The exhaust of a chemical cabinet leaves through a round collar, where a disc sets the flow. This part carries the disc and lets a hand turn it from outside. Lengths count from the collar's axis, along the part.

- Bearings: a 12.2 mm hole in the collar's wall, 51 to 55 mm out on one side; a 12.2 mm bush, 51 to 79 mm out on the other. The part goes in endwise through the bush.
- Disc: 100 mm across, 4 mm thick, with 4.5 mm holes at ±20 mm. It comes in through the collar's open end.
- Handle: a 4 mm plate from 79.2 to 109.2 mm, with 4.5 mm holes at 87.2 and 101.2 mm. It must lie parallel to the disc.
- An M5 thumb screw at 71 mm locks any angle.
- Suction: at most 250 Pa.
- Fumes of HF, HCl and ammonia, 15 to 40 °C.
- 25 a year.

The shaft has to pass through its own bush, so up to the handle nothing on it may exceed the 12 mm rod. The disc is therefore a separate plate, screwed on afterwards, and so is the handle.

Each sits on a milled flat, 2 mm from the axis. Both flats face the same way, which keeps handle and disc parallel. A 4 mm plate on such a flat ends level with the rod's skin. Behind the flat 8 mm of rod is left, and the M4 threads use all of it.

The flat for the disc is 100.4 mm long. Beyond it the rod stays round, in the collar's wall and through the whole bush, so the thumb screw finds a round skin at any angle.

Load decides little: 250 Pa x 7854 mm² = 2 N. Fumes decide the material. PVDF withstands them, and it is sold as ground rod that runs in a 12.2 mm bore as it comes. Sawing to 164.2 mm, milling and tapping are all that is left to do.

CAD program (CadQuery, mm):

```python
"""Damper shaft."""

import cadquery as cq

COLLAR_D = 110
DAMPER_D = 100
DAMPER_SHAFT, DAMPER_PLAY, DAMPER_FLAT, DAMPER_HANDLE = 12, 0.2, 2, (40, 30)  # the flats lie that far from the shaft's axis
BUSH_L = 24

BUSH_END = COLLAR_D / 2 + BUSH_L
HANDLE_Z = BUSH_END + DAMPER_PLAY
BLADE_SCREWS, HANDLE_SCREWS = [(0, -20), (0, 20)], [(0, HANDLE_Z + 8), (0, HANDLE_Z + 22)]
SHAFT_FLATS = ((-DAMPER_D / 2 - DAMPER_PLAY, DAMPER_D / 2 + DAMPER_PLAY), (HANDLE_Z, HANDLE_Z + DAMPER_HANDLE[1]))

# ground rod, as sold
shaft = (
    cq.Workplane("XY", origin=(0, 0, -COLLAR_D / 2))
    .circle(DAMPER_SHAFT / 2)
    .extrude(SHAFT_FLATS[1][1] + COLLAR_D / 2)
)

for z0, z1 in SHAFT_FLATS:
    shaft = shaft.cut(
        cq.Workplane("XY", origin=(0, DAMPER_FLAT, z0))
        .box(DAMPER_SHAFT, DAMPER_SHAFT, z1 - z0, centered=(True, False, False))
    )

# tapped
screws = (
    cq.Workplane("XZ", origin=(0, DAMPER_FLAT, 0))
    .pushPoints(BLADE_SCREWS + HANDLE_SCREWS)
    .circle(4 / 2)
    .extrude(DAMPER_FLAT + DAMPER_SHAFT)
)

result = shaft.cut(screws)
```
